Two wheel housings in a small robot lean towards each other when a wheel is knocked upwards, and a tie between them must keep them upright. Positions run from the wheel axle rearwards (x), from the middle sideways (y) and from the floor upwards (z). The housings' facing walls are at y ±94 and have M5 threads at x 45, z 141 and 165. The housings are screwed to a base plate, and until their nuts are tight each can shift 0.3 mm either way sideways. A knock presses the tie with up to 1.3 kN. A battery housing ends at x 28.5 in front, a connector reaches z 131 below, and a shelf begins at x 56 behind. Between the walls, cables rise from x 38.5 rearwards. The robot works indoors, and 300 ties are needed a year.

The tie works in compression, in a gap 27.5 mm long that it shares with cables. A channel of 3 mm S235, laser-cut and folded twice, fits. Its flat web stands at x 30, 1.5 mm behind the battery housing. Its 24 mm flanges point rearwards along the walls, which leaves the cables free, and end 2 mm short of the shelf.

Buckling of the web sets the thickness. At 40 mm high and 188 mm long, 3 mm sheet buckles at π² × 210,000 × 90 / 188² = 5.3 kN, four times the load. In 2 mm sheet it would be 1.6 kN, with almost nothing in hand. The walls press on the flanges, beside the web, so the web also bends, and a knock test must confirm it.

The height covers both screws with 8 mm beyond each, and the lower edge at z 133 clears the connector by 2 mm. Two 5.5 mm holes in each flange take the M5 screws.

The channel is exactly as long as the gap between the walls, and folding and paint can add a few tenths of a millimetre. So the housings' nuts stay loose until the tie is screwed to both walls, and are tightened last. A tie of 187.5 to 188.5 mm, measured over its paint, then fits.

The part in build123d (millimetres):

```python
"""Cross brace. Keeps the boxes upright against the wheels' overhang, which would else twist the base plate; its origin lies on the floor, under the web"""

from build123d import *

PLATE = 3
CLEAR = {3: 3.4, 4: 4.5, 5: 5.5, 6: 6.6}  # clearance holes
BOX_Y = 94
BRACE_X, BRACE_FLANGE, BRACE_SCREW_X, BRACE_ZS, BRACE_EDGE = 30, 24, 45, (141, 165), 8  # the cross brace between the two boxes
CUT = Mode.SUBTRACT


def strip(plane, points, t):
    """The section of sheet t thick with square bends; the metal lies to the left of the line through the points."""
    line = [Vector(p) for p in points]
    ways = [(b - a).normalized() for a, b in zip(line, line[1:])]
    lefts = [Vector(-w.Y, w.X) for w in ways]
    other = [p + shift * t for p, shift in zip(line, [lefts[0], *(a + b for a, b in zip(lefts, lefts[1:])), lefts[-1]])]
    with BuildSketch(plane) as section:
        Polygon(*line, *other[::-1], align=None)
        for k in range(1, len(line) - 1):
            outer, inner = (line[k], other[k]) if ways[k - 1].cross(ways[k]).Z > 0 else (other[k], line[k])
            fillet(section.vertices().sort_by_distance(outer)[0], 2 * t)
            fillet(section.vertices().sort_by_distance(inner)[0], t)
    return section.sketch


def circles(plane, *groups):
    """A sketch of holes; each group is a diameter and its places."""
    with BuildSketch(plane) as holes:
        for d, places in groups:
            with Locations(*places):
                Circle(d / 2)
    return holes.sketch


low, high = BRACE_ZS[0] - BRACE_EDGE, BRACE_ZS[1] + BRACE_EDGE
with BuildPart() as brace:
    extrude(strip(Plane.XY.offset(low), [(BRACE_FLANGE, BOX_Y), (0, BOX_Y), (0, -BOX_Y), (BRACE_FLANGE, -BOX_Y)], PLATE), amount=high - low)
    extrude(circles(Plane.XZ, (CLEAR[5], [(BRACE_SCREW_X - BRACE_X, z) for z in BRACE_ZS])), amount=BOX_Y, both=True, mode=CUT)

result = brace.part
```
